A cast valve body and its bonnet meet metal to metal, and a gasket in a groove has to keep the water in.

- Groove, in the body's flat joint face: 4.2 mm wide, 3 mm deep. Its outer wall is 117 mm long and 63 mm wide at the ends, bulges to 73 mm in the middle, and has 12.5 mm corners.
- The bonnet closes the groove with a flat face; the screws pull the two castings into full contact.
- Pressure comes from inside the ring: 16 bar in service, 24 bar in test.
- Water and heating water to 80 °C; surroundings from −28 to 60 °C.
- The squeeze should lie between 10 and 30%, and the gasket must not fill the groove completely.
- 2,000 a year.

With the castings in full contact, the groove alone sets the squeeze, however hard the screws are tightened. A height of 4 mm in a groove 3 mm deep gives 25%.

The ring follows the groove's outer wall, because water pressing from inside would push it there anyway. It is 3 mm wide, which leaves 1.2 mm on the inner side for the rubber to spread into. With 1.3 mm radii on the corners, the section is about 10.5 mm² against 12.6 mm² of groove, or 84% full.

EPDM suits hot water. Moulding gives the bulged outline directly, without a joint in the ring. The mould parts at half height, which keeps the flash line off the top and bottom, where the gasket seals.

The model, in CadQuery:

```python
"""Bonnet gasket."""

import cadquery as cq

GASKET_EDGE = (31.5, 36.5, 58.5, 12.5)
GASKET_W = 3
GASKET_H = 4


def barrel(end, middle, half, r):
    """A rounded rectangle whose long sides bulge."""
    return (
        cq.Sketch()
        .arc((end, -half), (middle, 0), (end, half))
        .segment((end, half), (-end, half))
        .arc((-end, half), (-middle, 0), (-end, -half))
        .segment((-end, -half), (end, -half))
        .assemble()
        .vertices()
        .fillet(r)
        .reset()
    )


def gasket_band(width):
    """A band inward from the outer wall of the gasket's groove, which the pressure holds the gasket against."""
    return barrel(*GASKET_EDGE).wires().offset(-width, mode="s").reset()


result = (
    cq.Workplane("XY")
    .workplane(offset=-GASKET_H / 2)
    .placeSketch(gasket_band(GASKET_W))
    .extrude(GASKET_H)
    .faces("|Z")
    .edges()
    .fillet(1.3)
)
```
